- Job: carry one end of a measuring machine's moving foot on an air film above a lapped granite guide.
- Load: up to 1,700 N, through an 8 mm steel ball on the bearing's centre line. The bearing must tilt on this ball.
- Heights from the granite: the foot's underside is at 21 mm. The bearing slides in sideways beneath it.
- Air: 5 bar, clean and dry, through a side fitting with an M5 thread and an 8 mm seal. Its axis is 9 mm above the granite.
- Flow is set by a sapphire nozzle, 2 mm across and 2 mm long, with a 0.2 mm bore.
- Film: 6 µm. Speed: 300 mm/s. The surface must survive touching the stone if air fails.
- Quantity: 400 a year.

At 1,700 N, a 100 mm disc needs a mean pressure of 1,700 / 7,854 = 0.22 MPa, under half the supply. An 80 mm disc would need 0.34 MPa, leaving little for film stiffness.

I turn it from 6061 bar, 16 mm thick, leaving 5 mm below the foot. Hard anodising protects the face when it lands.

The ball sits in a socket 2 mm deep. Its central load pushes the middle of the face down, so the face is lapped to a cone 5 µm hollow, which the load flattens.

Air enters through the rim and leaves at the central nozzle. A cross and an 80 mm ring, both 1 mm wide, spread it. These grooves are only 0.025 mm deep, because stored air makes a pad hammer. A 10 mm spot face seals the fitting.

The model, in build123d:

```python
"""Top pad."""

from build123d import *

RIGHT, LEFT, REAR, FRONT, UP, DOWN = (Vector(v) for v in ((1, 0, 0), (-1, 0, 0), (0, 1, 0), (0, -1, 0), (0, 0, 1), (0, 0, -1)))
STAND_ON, HANG = (Align.CENTER, Align.CENTER, Align.MIN), (Align.CENTER, Align.CENTER, Align.MAX)
CORE = {2.5: 2.05, 3: 2.5, 4: 3.3, 5: 4.2, 6: 5, 8: 6.8, 10: 8.5, 12: 10.2}


def spots(way, *points):
    """Places on a face that looks along way: a hole goes down from each, and a screw's head stands on it."""
    return [Plane(origin=p, z_dir=way).location for p in points]


PAD_T = 16
TOP_PAD, BIG_PAD, MID_PAD, SMALL_PAD = 100, 80, 60, 38
PAD_HOLLOW = {TOP_PAD: 0.005, BIG_PAD: 0.003, MID_PAD: 0, SMALL_PAD: 0}  # the face is a hollow cone, which the load on the ball presses flat
BALL_D = 8
BALL_SINK = 2
PORT_Z = 9
SPOT_D = 10
SPOT_DEPTH = 0.8
GROOVE_W, GROOVE_RING = 1, 0.8  # the ring's diameter, as a part of the pad's
GROOVE_DEPTH = {TOP_PAD: 0.025, BIG_PAD: 0.02, MID_PAD: 0.02, SMALL_PAD: 0.015}  # deeper grooves store so much air that the pad hammers
NOZZLE_D = 2
NOZZLE_L = 2
NOZZLE_SINK = 0.1
PASSAGE_D = 1.2
BALL_Z = PAD_T - BALL_SINK + BALL_D / 2


def disc(d, z0, z1, at=(0, 0), mode=Mode.ADD):
    with Locations((*at, min(z0, z1))):
        Cylinder(d / 2, abs(z1 - z0), align=STAND_ON, mode=mode)


def drilled(places, d, depth):
    with Locations(*places):
        Cylinder(d / 2, depth, align=HANG, mode=Mode.SUBTRACT)


def outline(points, plane=Plane.XY, radius=0):
    """A sketch with straight sides. A point may give the radius of its corner as a third value."""
    with BuildSketch(plane) as sketch:
        with BuildLine():
            Polyline(*[p[:2] for p in points], close=True)
        make_face()
        for p in points:
            if r := p[2] if len(p) > 2 else radius:
                fillet(sketch.vertices().sort_by_distance((p[0], p[1], 0))[0], r)
    return sketch.sketch


def turned(*profile):
    """Revolves (radius, z) points about Z."""
    revolve(outline(profile, Plane.XZ), Axis.Z)


d = TOP_PAD

ring_r = GROOVE_RING * d / 2
with BuildPart() as pad:
    turned((0, PAD_HOLLOW[d]), (d / 2 - 0.5, 0), (d / 2, 0.5), (d / 2, PAD_T - 1), (d / 2 - 1, PAD_T), (0, PAD_T))
    with BuildSketch():
        Circle(ring_r + GROOVE_W / 2)
        Circle(ring_r - GROOVE_W / 2, mode=Mode.SUBTRACT)
        Rectangle(2 * ring_r, GROOVE_W)
        Rectangle(GROOVE_W, 2 * ring_r)
    extrude(amount=GROOVE_DEPTH[d], mode=Mode.SUBTRACT)
    with Locations((0, 0, BALL_Z)):
        Sphere(BALL_D / 2, mode=Mode.SUBTRACT)
    port = spots(RIGHT, (d / 2, 0, PORT_Z))
    drilled(port, SPOT_D, SPOT_DEPTH)
    drilled(port, 5, SPOT_DEPTH + 7)
    drilled(port, CORE[5], d / 2)
    with Locations(*spots(LEFT, (0, 0, PORT_Z))):
        Cone(CORE[5] / 2, 0, 0.75, align=STAND_ON, mode=Mode.SUBTRACT)  # the drill's point
    disc(NOZZLE_D, 0, NOZZLE_SINK + NOZZLE_L, mode=Mode.SUBTRACT)  # the nozzle stops on its floor
    disc(PASSAGE_D, 0, PORT_Z - 1, mode=Mode.SUBTRACT)

result = pad.part
```
